On a robot's shoulder, cables leave a tunnel in the turret and run 293 mm to the upper arm's axis, where they turn back into the arm. The part closes the underside of that run and carries everything mounted on it. Datum: tunnel axis, x toward the arm's axis.

- Turret: a flat seat round a 110 mm tunnel, with four M6 threads on a 126 mm circle.
- Cover on top: a rounded shell 150 mm wide. Eight M6 screws come down at y = ±65 for x = 0, 146 and 293, and at x = -65 and 358. They reach 5 mm in.
- Cable guide at x = 293: a 106 mm neck comes up through the part, with its 132 mm flange below and three M4 screws on a 120 mm circle.
- The arm's rubber seal turns against the underside there, at 173 mm diameter.
- One M6 cable clip at (88, 21).

It is sprayed and dusty. 800 a year.

Everything here lies in one plane, so a flat plate does it: 6 mm mild steel, laser-cut, tapped in a jig and painted.

The thickness comes from the threads. The cover, the guide and the clip all screw into the plate itself, and 6 mm gives the cover's M6 screws their 5 mm of grip without nuts. The screws end 1 mm short of the underside, so those at the arm's axis do not push on the guide's flange beneath them.

The outline follows the cover, 150 mm wide with round ends. At the arm's axis it grows to a 190 mm disc. The seal's lip runs at 173 mm, and this leaves 8.5 mm of flat steel outside it. A 110 mm hole matches the tunnel, and a 106.5 mm hole takes the guide's neck. Four clearance holes fix the plate to the turret before the cover goes on.

The part in build123d (millimetres):

```python
"""Duct floor."""

import math
from types import SimpleNamespace as Sizes
from typing import NamedTuple
from build123d import *

SHOULDER_OUT = 150
SHOULDER_HIGH = 680
PITCH = {3: 0.5, 4: 0.7, 5: 0.8, 6: 1, 8: 1.25, 10: 1.5, 12: 1.75, 16: 2, 20: 2.5}
CLEARANCE = {3: 3.4, 4: 4.5, 5: 5.5, 6: 6.6, 8: 9, 10: 11, 12: 13.5, 16: 18}
COUNTERBORE = {3: 6.5, 4: 8, 5: 10, 6: 11, 8: 14.5, 10: 17.5, 12: 20, 16: 32}


class Screws(NamedTuple):
    """A screw pattern on a joint face: thread, length, what is clamped, the places, and the thickness of a hardened washer under each head."""
    m: int
    length: float
    grip: float
    spots: tuple
    washer: float = 0

    @property
    def thread(self):
        return math.ceil(self.length - self.grip - self.washer + 1.6 * PITCH[self.m])

    @property
    def drilled(self):
        return self.thread + 2 * PITCH[self.m]


def polar(r, angle):
    return r * math.cos(math.radians(angle)), r * math.sin(math.radians(angle))


def ring(d, count, start=0):
    return tuple(polar(d / 2, start + 360 * k / count) for k in range(count))


def grid(xs, ys):
    return tuple((x, y) for x in xs for y in ys)


CENTRE = ((0, 0),)
TUNNEL = Sizes(at=(-26, 415), r=75, bore=55, end=226, nose=(-145, 368, 26))
DUCT_WAY = Vector(-SHOULDER_OUT - TUNNEL.at[0], 0, SHOULDER_HIGH - TUNNEL.at[1])
DUCT = Sizes(deep=63, wall=5, edge=26, boss=9, screws=Screws(6, 55, 50, ((-65, 0), *grid((0, DUCT_WAY.length / 2, DUCT_WAY.length), (-65, 65)), (DUCT_WAY.length + 65, 0))))
DUCT_FLOOR = Sizes(t=6, r=95, clip_at=(88, 21), screws=Screws(6, 16, 6, ring(126, 4, 45)))
J2_GUIDE = Sizes(bore=92, neck=106, d=132, deep=23, lip=4, edges=(6, 9), screws=Screws(4, 12, 6, ring(120, 3, 60)))
CLIP = Sizes(wide=15, band=1, liner=1.8, tail=12, base=22, arm=18, wrist=12, loop=19)  # P-clips and the bundles that they hold


def top(z, x=0, y=0):
    return Plane((x, y, z), (1, 0, 0), (0, 0, 1))


def under(z, x=0, y=0):
    return Plane((x, y, z), (1, 0, 0), (0, 0, -1))


def spot(plane, x, y, z=0):
    return Plane(plane.from_local_coords((x, y, z)), plane.x_dir, plane.z_dir)


DUCT_CLIP = top(DUCT_FLOOR.t, *DUCT_FLOOR.clip_at)  # on the duct's floor
GUIDE_SEAT = under(0, DUCT_WAY.length)  # on the duct's floor
CLIP_SCREW = Screws(6, 12, 2 * CLIP.band, CENTRE)


def outline(*corners):
    """A face through corners (x, y) or (x, y, radius)."""
    face = Face(Wire.make_polygon([c[:2] for c in corners]))
    for x, y, r in (c for c in corners if len(c) > 2):
        face = face.fillet_2d(r, [face.vertices().sort_by_distance((x, y, 0))[0]])
    return face if face.normal_at().Z > 0 else -face


def disc(d, x=0, y=0):
    return Face(Wire.make_circle(d / 2, top(0, x, y)))


def hull(*circles):
    """The face that a band round circles (x, y, radius) takes in; they are listed anticlockwise."""
    pairs = list(zip(circles, circles[1:] + circles[:1]))
    leave = [math.degrees(math.atan2(b[1] - a[1], b[0] - a[0]) - math.acos((a[2] - b[2]) / math.dist(a[:2], b[:2]))) for a, b in pairs]
    edges = []
    for (a, b), out, onward in zip(pairs, leave, leave[1:] + leave[:1]):
        start = Vector(a[:2]) + polar(a[2], out)
        arc = [Vector(b[:2]) + polar(b[2], out + part * ((onward - out) % 360)) for part in (0, 0.5, 1)]
        edges += [Edge.make_line(start, arc[0]), Edge.make_three_point_arc(*arc)]
    return Face(Wire(edges))


def pad(plane, face, height, taper=0, mode=Mode.ADD):
    """Extrudes a face from a plane; a negative height goes behind it."""
    placed = plane * (face if height > 0 else -face)
    extrude(placed, abs(height), dir=plane.z_dir * math.copysign(1, height), taper=taper, mode=mode, clean=False)


def holes(plane, spots, *profile):
    tool = Solid.revolve(Plane.XZ * outline(*profile), 360, Axis.Z)
    add([spot(plane, x, y) * tool for x, y in spots], mode=Mode.SUBTRACT, clean=False)


def drilled(plane, spots, d, depth):
    holes(plane, spots, (0, 0), (0, -depth), (d / 2, -depth), (d / 2, 0))


def tapped(plane, screws, through=0):
    """Threads behind a joint face: through a wall, or blind with the drill's run-out and point."""
    r, core = screws.m / 2, tap_drill(screws.m) / 2
    if through:
        drilled(plane, screws.spots, screws.m, through)
    else:
        holes(plane, screws.spots, (0, 0), (0, -screws.drilled - 0.6 * core), (core, -screws.drilled), (core, -screws.thread), (r, -screws.thread), (r, 0))


def tap_drill(m):
    return round(m - PITCH[m] + 0.001, 1)


def cleared(plane, screws, sink=0, sink_d=0):
    """Clearance holes ahead of a joint face, counterbored so far above the heads' seats."""
    r, wide = CLEARANCE[screws.m] / 2, (sink_d or COUNTERBORE[screws.m]) / 2
    above = [(wide, screws.grip), (wide, screws.grip + sink)] if sink else []
    holes(plane, screws.spots, (0, 0), (r, 0), (r, screws.grip), *above, (0, screws.grip + sink))


ends, t = ((0, 0), (DUCT_WAY.length, 0)), DUCT_FLOOR.t
with BuildPart() as floor:
    pad(Plane.XY, hull(*((*end, TUNNEL.r) for end in ends)) + disc(2 * DUCT_FLOOR.r, *ends[1]), t)
    drilled(top(t), CENTRE, 2 * TUNNEL.bore, t)
    drilled(GUIDE_SEAT, CENTRE, J2_GUIDE.neck + 0.5, t)
    tapped(GUIDE_SEAT, J2_GUIDE.screws, through=t)
    cleared(Plane.XY, DUCT_FLOOR.screws)
    tapped(top(t), DUCT.screws, through=t)
    tapped(DUCT_CLIP, CLIP_SCREW, through=t)

result = floor.part
```
